Through the middle of a robot's turning column, a fixed tube must lead a 33 mm cable bundle and keep the reducer's grease off it, 400 times a year. Heights count up from the underside of the base's deck: the deck is 16 mm thick with a 66 mm bore and four M5 threads on an 80 mm circle below; the reducer's fixed bore, also 66, goes on to 54; a gear with a 48 mm bore turns round the tube from 54 to 129; and a lip seal for a 45 mm shaft, between 132 and 140, turns with the column at up to 235°/s. Bell-mouth bushes finish both ends: the lower has a 58 mm spigot that goes 12 mm in, the upper pushes over a 45 mm rim.

The seal asks for 45 mm outside and the bundle for 33 inside. I bore the tube to 41, which leaves a 2 mm wall and 4 mm round the bundle as it twists. The gear clears the tube by 1.5 mm.

A 96 mm flange, 6 thick, bears on the deck from below, with countersunk screws. Above it a 65.96 mm pilot, 14 long, centres the tube in the deck and carries an O-ring groove, so grease can't creep down the bore. From there to 50 mm the tube stays 62 across. That fills most of the reducer's bore, where grease would otherwise stand, and ends 4 mm below the turning gear. The top is at 151, clear of the seal. But the tube has to rise through that seal from below, and its 0.6 mm chamfer leaves an edge 43.8 across, where the lip needs a taper that starts at about 41.5. The 2 mm wall has no room for one, so the tube goes up under a greased mounting cap, an acetal tool that serves one robot after another. Its nose widens smoothly from 41 to 46 mm over a length of 8, and its skirt, half a millimetre thick, reaches 8 mm down over the rim. The cap passes the gear's bore with 1 mm all round, ends up 3 mm above the seal and comes off at the top before the bush goes on.

The foot is counterbored to 58 for its bush. I turn the tube from hollow C45 bar, because this steel can be induction-hardened under the seal's lip. The track is then ground together with the pilot, so that the lip runs true.

The model, in CadQuery:

```python
"""Cable tube."""

import cadquery as cq

PLAY = 0.04              # comes off the diameter of every spigot
CLEAR = {3: 3.4, 4: 4.5, 5: 5.5, 6: 6.6, 8: 9, 10: 11}
SUNK = 2.24              # ISO 10642: head diameter over thread diameter

TUBE_SEAL = (45, 62, 7)
J1_BORE = 66
TUBE_BORE, TUBE_TOP, TUBE_FLANGE_D, TUBE_FLANGE_T, TUBE_CIRCLE, TUBE_PILOT = 41, 209, 96, 6, 80, 14
TUBE_SHOULDER = (62, 108)
MOUTH_SEAT = (58, 12)
DECK_LOW = 58
BREAK = 0.6


def o_groove(r, z, cord):
    """Corners of an O-ring groove in a spigot of radius r, rising through z."""
    half, floor = round(0.68 * cord, 1), round(r - 0.8 * cord, 2)
    return [(r, z - half), (floor, z - half), (floor, z + half), (r, z + half)]


TUBE_L, TUBE_RIM, TUBE_STEP = TUBE_TOP - DECK_LOW, (J1_BORE - PLAY) / 2, TUBE_SHOULDER[1] - DECK_LOW
# The top chamfer is too small to lead the seal's lip on: the tube is fitted under a tapered mounting cap
TUBE_SECTION = [
    (MOUTH_SEAT[0] / 2, BREAK - TUBE_FLANGE_T),
    (MOUTH_SEAT[0] / 2 + BREAK, -TUBE_FLANGE_T),
    (TUBE_FLANGE_D / 2 - BREAK, -TUBE_FLANGE_T),
    (TUBE_FLANGE_D / 2, BREAK - TUBE_FLANGE_T),
    (TUBE_FLANGE_D / 2, 0),
    (TUBE_RIM, 0),
    *o_groove(TUBE_RIM, TUBE_PILOT / 2, 2),
    (TUBE_RIM, TUBE_PILOT - BREAK),
    (TUBE_RIM - BREAK, TUBE_PILOT),
    (TUBE_SHOULDER[0] / 2, TUBE_PILOT),
    (TUBE_SHOULDER[0] / 2, TUBE_STEP - BREAK),
    (TUBE_SHOULDER[0] / 2 - BREAK, TUBE_STEP),
    (TUBE_SEAL[0] / 2, TUBE_STEP),
    (TUBE_SEAL[0] / 2, TUBE_L - BREAK),
    (TUBE_SEAL[0] / 2 - BREAK, TUBE_L),
    (TUBE_BORE / 2, TUBE_L),
    (TUBE_BORE / 2, MOUTH_SEAT[1] - TUBE_FLANGE_T),
    (MOUTH_SEAT[0] / 2, MOUTH_SEAT[1] - TUBE_FLANGE_T),
]

result = (
    cq.Workplane("XZ")
    .polyline(TUBE_SECTION)
    .close()
    .revolve(360, (0, 0), (0, 1))
    # flange screw holes
    .faces("<Z")
    .workplane(origin=(0, 0, -TUBE_FLANGE_T))
    .polarArray(TUBE_CIRCLE / 2, 45, 360, 4)
    .cskHole(CLEAR[5], 5 * SUNK, 90)
)
```
